A small boat's mast has two bent hoops, one behind the other. On each side a cross member ties their legs together so that they can't rack fore and aft.

Requirements:
- The legs are parallel aluminium tubes, 38 mm across with 3 mm walls, their axes 260 mm apart. The member meets both squarely and is welded to them.
- It sits 493 mm above the legs' feet and 305 mm below the shelf they carry.
- The mast with its instruments weighs 30 kg. In waves, take 1 g fore and aft, shared by the two sides.
- Salt spray. Cables are tied to the legs, so no sharp edges.
- Quantity: 12 a year.

Each side takes 150 N, or 75 N in each leg. At the joint that makes 75 N x (493 + 305) / 2 mm = 30 N m in the member.

I use 32 x 3 mm 6061 tube. Its section modulus is about 1,815 mm³, so the bending stress is 16 MPa, low enough for metal softened by welding. The 3 mm wall matches the legs, which makes the weld even.

The tube is narrower than the legs on purpose. A 38 mm tube would wrap halfway round and end in feather edges. At 32 mm the notch keeps sound metal all round, with room for a fillet beside it.

It is sawn to 242 mm and each end is notched to 38 mm, square to the axis. The notches remove the whole sawn face, so the ends seat fully on the legs.

The part in CadQuery (millimetres):

```python
"""Rung."""

import cadquery as cq

ENDS = (-1, 1)
HOOP_Y = (1155, 1415)
MAST_D = 38
MAST_WALL = 3
HOOP_GAP = HOOP_Y[1] - HOOP_Y[0]
RUNG_D = 32


def bore(body, at, along, d, depth):
    """Takes a round hole out of the piece in hand."""
    plane = cq.Plane(origin=at, normal=along)
    return body.cut(cq.Workplane(plane).circle(d / 2).extrude(depth))


def pipe(d, wall, start, end):
    """Round tube along z."""
    return (
        cq.Workplane("XY")
        .workplane(offset=start)
        .circle(d / 2)
        .circle(d / 2 - wall)
        .extrude(end - start)
    )


def notch(body, at, along, d):
    """Notches the end of the tube in hand for another tube."""
    return bore(body, cq.Vector(at) - cq.Vector(along) * (2.5 * d), along, d, 5 * d)


RUNG_NOTCHES = [((0, 0, end * HOOP_GAP / 2), (1, 0, 0)) for end in ENDS]
RUNG_HALF = HOOP_GAP / 2 - 9

result = pipe(RUNG_D, MAST_WALL, -RUNG_HALF, RUNG_HALF)
for at, along in RUNG_NOTCHES:
    result = notch(result, at, along, MAST_D)
```
